A robot arm stands on a cart's cabinet and can be lifted off; this part is its landing, and 200 are made a year. All positions count from the arm's axis. Below the cabinet's 1.5 mm sheet top, four posts offer M8 threads at x = −135 and +133 mm, y = −140 and +160 mm. From above come three switchable magnets, 68 mm across, at 127 mm radius and 90°, 210° and 330°, and three posts 25 mm across with 16 mm pilots 2.7 mm long, at 112 mm radius and 30°, 150° and 270°, whose M10 screws reach 12 mm below the landing's surface. The arm tilts and twists it with up to 433 N m, and the top is free from x −155 to +155 and y −200 to +220 mm.

Magnets need steel under their whole face, and the screws need thread, so one S235 plate does both. It is 304 × 340 mm, which holds all three magnet faces and the four post screws.

Tilt puts up to 433 / (0.106 + 0.112 / 2) = 2.7 kN on one M10, the one at 270°. In a 15 mm plate the screw passes a 3 mm seat and then holds in 9 mm of thread, with 3 mm of plate left below its end.

The three seats are bored 16 mm across, so they centre the arm and twist does not rest on the screws' shanks. With all three at 112 mm radius they would be alike every 120°: the arm could be put back turned by a third, and would then swing where nobody expects it. So the seat and thread at 270° stand at 106 mm, and the designer of the arm's base is asked to move the seat and hole above them in by the same 6 mm. A turned arm then meets two pilots 6 mm beside its seats, and does not go on. Plate and base must change together, as a base with all three at 112 mm does not fit this plate. The M8 screws are countersunk: nothing stands proud where the magnets are set down.

The outline is cut by laser, holes are made in a jig, and the upper edge is broken. Zinc plating protects it with a thin layer, so the magnets sit close to the steel.

The model, in CadQuery:

```python
"""Arm plate. Steel landing for the magnets, tapped for the dock screws. The origin is the middle of its underside; the arm's axis stands at x = 0.75, y = -10."""

import math
import cadquery as cq

CLEAR = {2: 2.4, 2.5: 2.9, 3: 3.4, 4: 4.5, 5: 5.5, 6: 6.6, 8: 9, 10: 11}
SINK, SUNK = 2.24, 0.4  # ISO 10642 head in thread diameters, and how far it lies below the face
CROSS_X = (20, 288, 735, 1020, 1280)  # along the cart; the four posts stand at the first two
SHEET_T = 1.5
CABINET_L = 310
CABINET_X = (CABINET_L - SHEET_T) / 2
ARM_AT = (155, 630)
ARM_PLATE, ARM_PLATE_Y = (304, 340, 15), 640
ARM_POSTS = [(x, ARM_PLATE_Y + y) for x in CROSS_X[:2] for y in (-150, 150)]
DOCK_R = 112
DOCK_KEY_R = 106  # the last of the three stands nearer the axis, so that the arm goes on one way only
DOCK_ANGLES = (30, 150, 270)
DOCK_M = 10
DOCK_PILOT = (16, 3)  # the seat that centres each dock post: diameter, depth


def ring(pcd, angles, at=(0, 0)):
    """Points on a bolt circle at the given angles."""
    return [(at[0] + pcd / 2 * math.cos(math.radians(a)), at[1] + pcd / 2 * math.sin(math.radians(a))) for a in angles]


ARM_PLATE_SCREWS = [(x - CABINET_X, y - ARM_PLATE_Y) for x, y in ARM_POSTS]
DOCK_AT = (ARM_AT[0] - CABINET_X, ARM_AT[1] - ARM_PLATE_Y)
DOCK_THREADS = ring(2 * DOCK_R, DOCK_ANGLES[:2], DOCK_AT) + ring(2 * DOCK_KEY_R, DOCK_ANGLES[2:], DOCK_AT)

result = (
    cq.Workplane("XY")
    .box(*ARM_PLATE, centered=(True, True, False))
    .edges("|Z")
    .fillet(8)
    .faces(">Z")
    .workplane(origin=(0, 0, 0))
    .pushPoints(ARM_PLATE_SCREWS)
    .cskHole(CLEAR[8], SINK * 8 + 2 * SUNK, 90)
    .faces(">Z")
    .workplane(origin=(0, 0, 0))
    .pushPoints(DOCK_THREADS)
    .cboreHole(DOCK_M, *DOCK_PILOT)
)
```
